- Anchors a robot's main cable bundle in the base, just below the joint where it starts to twist.
- Datum: the axis of one M3 thread in a flat metal floor, and the floor's surface.
- The bundle rises square to the floor. Its near side passes 11 mm from the screw's axis, and it is to be tied 32 mm above the floor.
- Above that point it twists by ±170° over a free length of 258 mm, so it must neither slide nor turn where it is held.
- Thin PTFE-insulated wires lie against the part for the robot's whole life.
- Closed, dry room; 1,500 a year.

One screw, one tie and a right angle between them: a bent strip does it. I cut it by laser from 3 mm S235 and bend it once.

- The strip is 12 mm wide. Its foot has a 3.4 mm hole, and the outer face of the upright stands 11 mm from the hole's axis, right against the bundle.
- At 32 mm height two half-round notches of 2.5 mm radius leave a 7 mm waist. The cable tie lies in it and cannot slip up or down.
- The upright ends 5 mm above the waist.
- The bend has a 3 mm inside radius, equal to the sheet's thickness.
- Corners are rounded to 2 mm and the piece is tumbled, so that no edge cuts the wires; then it is zinc plated.

The model, in CadQuery:

```python
"""Short cable bracket. A strip bent up at a right angle."""

import cadquery as cq

BRACKET_FOOT = 11
SHEET_T = 3
STRIP_W = 12
BRACKET_REACH = {"Short cable bracket": 32, "Cable bracket": 58, "Long cable bracket": 72}
CLEARANCE = {2.5: 2.9, 3: 3.4, 4: 4.5, 5: 5.5, 6: 6.6, 8: 9, 10: 11}
name = "Short cable bracket"

reach = BRACKET_REACH[name]
bracket = (
    cq.Workplane("XZ")
    .moveTo(-5, 0)
    .lineTo(BRACKET_FOOT - 2 * SHEET_T, 0)
    .tangentArcPoint((BRACKET_FOOT, 2 * SHEET_T), relative=False)
    .lineTo(BRACKET_FOOT, reach + 5)
    .lineTo(BRACKET_FOOT - SHEET_T, reach + 5)
    .lineTo(BRACKET_FOOT - SHEET_T, 2 * SHEET_T)
    .tangentArcPoint((BRACKET_FOOT - 2 * SHEET_T, SHEET_T), relative=False)
    .lineTo(-5, SHEET_T)
    .close()
    .extrude(STRIP_W / 2, both=True)
    .edges("(|Z and <X) or (|X and >Z)")
    .fillet(2)
)
screw_hole = cq.Workplane("XY").circle(CLEARANCE[3] / 2).extrude(2 * SHEET_T)
# waist for the cable tie
waist = (
    cq.Workplane("YZ", origin=(BRACKET_FOOT, 0, 0))
    .pushPoints([(STRIP_W / 2, reach), (-STRIP_W / 2, reach)])
    .circle(2.5)
    .extrude(-2 * SHEET_T)
)

result = bracket.cut(screw_hole).cut(waist)
```
